We need a folding propeller blade for a rotor that turns clockwise, seen from above. Two blades share a rotor, and together they must lift 1.9 N at 9,100 rpm for at most 22 mN m; hover is at 6,500 rpm. The motor's top face is z 0. Each blade turns freely on a screw 6.2 mm from the rotor's axis, with a 3.6 mm shoulder and a 5.2 mm head whose underside is at z 5.15. The other blade's screw is 12.4 mm away. The aircraft's nose comes within 85 mm of the rotor's axis. The blade should swing out by itself when the motor starts and be pushed back by hand for packing. An aircraft uses four of this hand, 200,000 a year.

The pull of rotation governs the root. Taking 2 g at a 36 mm radius, 9,100 rpm gives 0.002 × 0.036 × 953² = 65 N, which also throws the blade straight. The 8 mm hub carries it round a 3.75 mm bore. The root's section is smallest where the blade leaves the hub, about 11 mm², so 6 MPa. Glass-filled nylon carries this easily and keeps the thin blade stiff. The hub has 0.2 mm of end play, so it swings freely.

The tip is 76 mm from the pivot, 82 mm from the rotor's axis, and passes the nose by about 3 mm. The blade angle falls from 25° near the root to 7.5° at the tip, which keeps the pitch near 68 mm over the outer half. Thickness tapers from 2.2 to 1.1 mm. The edges are 0.9 mm thick so that the mould fills.

The model, in FreeCAD:

```python
"""CW blade."""

import math
import FreeCAD as App
import Part
from FreeCAD import Vector

PLAY = 0.15
HUB_D = 8
HUB_H = 6.6
HUB_SEAT = 5
HUB_WAIST = 4
PIVOT_D = 3.6
PIVOT_HEAD = (5.2, 1.3)
BLADE = [(2, 2.6, -2.6, 20, 2.2, 4.0), (6, 4.0, -4.2, 25, 1.8, 4.1), (13, 7.4, -6.6, 24, 1.6, 4.3), (22, 8.3, -9.0, 19.5, 1.5, 4.5),
         (36, 7.2, -10.7, 14.5, 1.4, 4.9), (50, 6.0, -10.2, 11, 1.3, 5.3), (64, 4.2, -7.4, 9, 1.2, 5.7), (76, 2.4, -3.2, 7.5, 1.1, 6.0)]
BLADE_LAND = 0.9  # the edges' thickness
CAMBER = 0.035


def tan(degrees):
    return math.tan(math.radians(degrees))


def even(rows, count):
    """Rows at even steps of their first number, on curves through the given rows that never overshoot them."""
    rates = [[(v - u) / (b[0] - a[0]) for u, v in zip(a, b)] for a, b in zip(rows, rows[1:])]
    slopes = [rates[0], *([2 * p * q / (p + q) if p * q > 0 else 0 for p, q in zip(a, b)] for a, b in zip(rates, rates[1:])), rates[-1]]
    out = []
    for i in range(count):
        s = rows[0][0] + (rows[-1][0] - rows[0][0]) * i / (count - 1)
        k = max(j for j in range(len(rows) - 1) if rows[j][0] <= s)
        h = rows[k + 1][0] - rows[k][0]
        t = (s - rows[k][0]) / h
        out.append([(1 + 2 * t) * (1 - t) ** 2 * a + t * (1 - t) ** 2 * h * p + t * t * (3 - 2 * t) * b + t * t * (t - 1) * h * q
                    for a, b, p, q in zip(rows[k], rows[k + 1], slopes[k], slopes[k + 1])])
    return out


def camber_line(row, side=0):
    """Five points from a section's leading to its trailing edge: on its top (side 1), its underside (-1) or between them."""
    x, lead, trail, pitch, thick, high = row
    points = []
    for f, full in ((0, 0), (0.2, 0.9), (0.45, 1), (0.72, 0.65), (1, 0)):
        y = lead + (trail - lead) * f
        z = high + y * tan(pitch) + (lead - trail) * CAMBER * 4 * f * (1 - f)
        points.append(Vector(x, y, z + side * (BLADE_LAND + (thick - BLADE_LAND) * full) / 2))
    return points


def chord_curve(points):
    curve = Part.BSplineCurve()
    curve.interpolate(Points=points, Parameters=[0.0, 0.2, 0.45, 0.72, 1.0])
    return curve.toShape()


def blade_body():
    """Turns anticlockwise, seen from above. About its pivot; z = 0 is the bell's top."""
    sections = []
    for row in even(BLADE, 20):
        top, under = camber_line(row, 1), camber_line(row, -1)
        sections.append(Part.Wire([chord_curve(top), Part.makeLine(top[-1], under[-1]), chord_curve(under), Part.makeLine(under[0], top[0])]))
    profile = Part.makePolygon([Vector(0, 0, 0.05), Vector(HUB_D / 2 - 0.1, 0, 0.05), Vector(HUB_D / 2, 0, HUB_WAIST),
                                Vector(HUB_D / 2 - 0.07, 0, HUB_H), Vector(0, 0, HUB_H), Vector(0, 0, 0.05)])
    hub = Part.Face(profile).revolve(Vector(0, 0, 0), Vector(0, 0, 1), 360)
    body = hub.fuse(Part.makeLoft(sections, True, False, False, 8)).removeSplitter()
    body = body.cut(Part.makeCylinder((PIVOT_D + PLAY) / 2, HUB_H))
    body = body.cut(Part.makeCylinder((PIVOT_HEAD[0] + 0.7) / 2, HUB_H + 1 - HUB_SEAT, Vector(0, 0, HUB_SEAT)))
    return body.removeSplitter()


result = blade_body().mirror(Vector(0, 0, 0), Vector(0, 1, 0))
Part.show(result)
```
